- Close the open side of a track sprocket's tooth gaps, so that the track's lugs cannot slip out sideways. It must come off with hand tools to change the track.
- Datum: the sprocket's axis and the end face of its teeth.
- Sprocket: twenty teeth, rim radius 88. A 122 mm boss stands through the ring's middle. Each tooth has an M3 thread, 9 mm deep, at radius 76, every 18°.
- Track: its inner face runs at radius 88, and nothing may stand above that. The lugs reach in to radius 75. They taper from 20 mm long and 19 mm wide at the belt to 8 mm and 9 mm at the tip, so a lug pushed sideways meets the ring at its rim.
- Room outward from the teeth: 3 mm, screw heads included.
- Load: a skidding turn may push one lug against the ring with 334 N.
- Stones, mud and rain.
- 30 a year: six on each robot.

A flat ring is enough, so it is laser-cut from 5052 sheet, countersunk, tumbled and anodised. One pattern serves all thirty.

It uses the full 3 mm of room. Twenty M3 countersunk screws sit flush, with no heads for stones to catch, and their 1.7 mm deep cones leave a straight edge below.

Outside it is 176 mm, level with the rim, so the belt runs over both. Inside it is 122.4 mm, which clears the boss by 0.2 mm all round and nearly centres the ring before the screws go in.

With a screw in every tooth, the free span is only about 24 mm. A 334 N push in mid-span gives 334 × 24 / 8 = 1,000 N mm, or about 33 MPa across the countersunk section. The lug's lever bends the ring more: it pushes at the rim, 13 mm outside the line through the two nearest screws, which gives 334 × 13 = 4,300 N mm. Spread at 45° from the lug's 20 mm length, this load takes in 46 mm of that line, or 32.6 mm without the two countersinks. Their section modulus is 32.6 × 3² / 6 = 49 mm³, so the stress is about 89 MPa. 5052-H32 yields at about 190 MPa, so the ring holds. Fewer screws would be quicker to remove, but each one left out would double the span over a loaded gap.

The part in OpenSCAD (millimetres):

```openscad
// Sprocket ring.

$fn = 96;

TEETH = 20;
RIM_R = 88;
CLEAR_3 = 3.4;
SINK_3 = 6.72;  // countersinks for ISO 10642
RING_T = 3;
CUP_D = 122;
RING_SCREW_R = 76;

eps = 0.01;

module circle_of(radius, count, start = 0) {
    for (k = [0 : count - 1])
        rotate(start + 360 * k / count)
            translate([radius, 0])
                children();
}

// Through hole with a 90 degree countersink, its wide end at z = 0
module countersunk_hole(r, sink_r, depth) {
    rotate_extrude()
        polygon([
            [0, -depth - eps],
            [r, -depth - eps],
            [r, r - sink_r],
            [sink_r + eps, eps],
            [0, eps]
        ]);
}

difference() {
    linear_extrude(RING_T)
        difference() {
            circle(RIM_R, $fn = 360);
            circle(CUP_D / 2 + 0.2, $fn = 360);
        }
    translate([0, 0, RING_T])
        circle_of(RING_SCREW_R, TEETH, 180 / TEETH)
            countersunk_hole(CLEAR_3 / 2, SINK_3 / 2, RING_T);
}
```
